Belts draw a box into a robot's bay until it meets this piece at the far end.

Datum: the bay floor's top face, on the line of the two fixing points.

- Box: 400 mm wide, 20 kg, its underside 9 mm above the floor. It must not be marked.
- It can push with 400 N, 19 mm above the floor.
- Fixing: M4 threads at 100 mm to either side of the middle, in an aluminium bar under the 2 mm floor sheet. The sheet has clearance holes there and no screws of its own, so this piece also has to hold it down.
- Side guides stand 205 mm to either side of the middle.
- The belts end 16 mm in front of the fixing line, and a wall stands 14.5 mm behind it.
- Nothing may stick up that could catch a box.
- 200 a year.

A plain bar meets all of this. Acetal is softer than a metal stop, so it spares the box, and it needs no coating. I saw it to 360 x 20 x 25 mm, then drill and counterbore it.

At 25 mm high it reaches 16 mm up the box's end, and past the 19 mm where the push acts. The 20 mm depth leaves 6 mm to the belts and 4.5 mm to the wall. It touches 360 mm of the box's 400 mm width and stays 25 mm clear of each guide.

The push tries to tip the bar over its rear lower edge, 10 mm behind the screws. They hold it with 400 x 19 / 10 = 760 N, or 380 N each. Under an M4 cap head that is about 17 MPa on the acetal.

The counterbores are 12 mm deep, which sinks the heads 8 mm below the top and leaves 13 mm of plastic to clamp the floor sheet.

CAD program (build123d, mm):

```python
"""Back stop."""

from build123d import *

BOTH = (-1, 1)
Z = Vector(0, 0, 1)
CLEAR = {3: 3.4, 4: 4.5, 5: 5.5, 6: 6.6, 8: 9}
COUNTERBORE = {4: 9, 5: 10, 6: 11}
BACK_STOP_SCREW_X = 100
BACK_STOP_SIZE = (360, 20, 25)


def on(point, up, across=None):
    """A place at point whose z axis is up."""
    return Location(Plane(origin=point, z_dir=up, x_dir=across))


def block(xs, ys, zs, mode=Mode.ADD):
    """A box between two values on each axis; a single number reaches that far both ways."""
    spans = [v if isinstance(v, tuple) else (-v, v) for v in (xs, ys, zs)]
    with Locations(tuple((a + b) / 2 for a, b in spans)):
        Box(*(abs(b - a) for a, b in spans), mode=mode)


def rods(points, way, d, length, mode=Mode.ADD):
    with Locations(*[on(p, way) for p in points]):
        Cylinder(d / 2, length, align=(Align.CENTER, Align.CENTER, Align.MIN), mode=mode)


def holes(points, way, d, depth):
    rods(points, way, d, depth, Mode.SUBTRACT)


length, t, h = BACK_STOP_SIZE
with BuildPart() as stop:
    block(length / 2, t / 2, (0, h))
    holes([(s * BACK_STOP_SCREW_X, 0, h) for s in BOTH], -Z, CLEAR[4], h)
    holes([(s * BACK_STOP_SCREW_X, 0, h) for s in BOTH], -Z, COUNTERBORE[4], 12)

result = stop.part
```
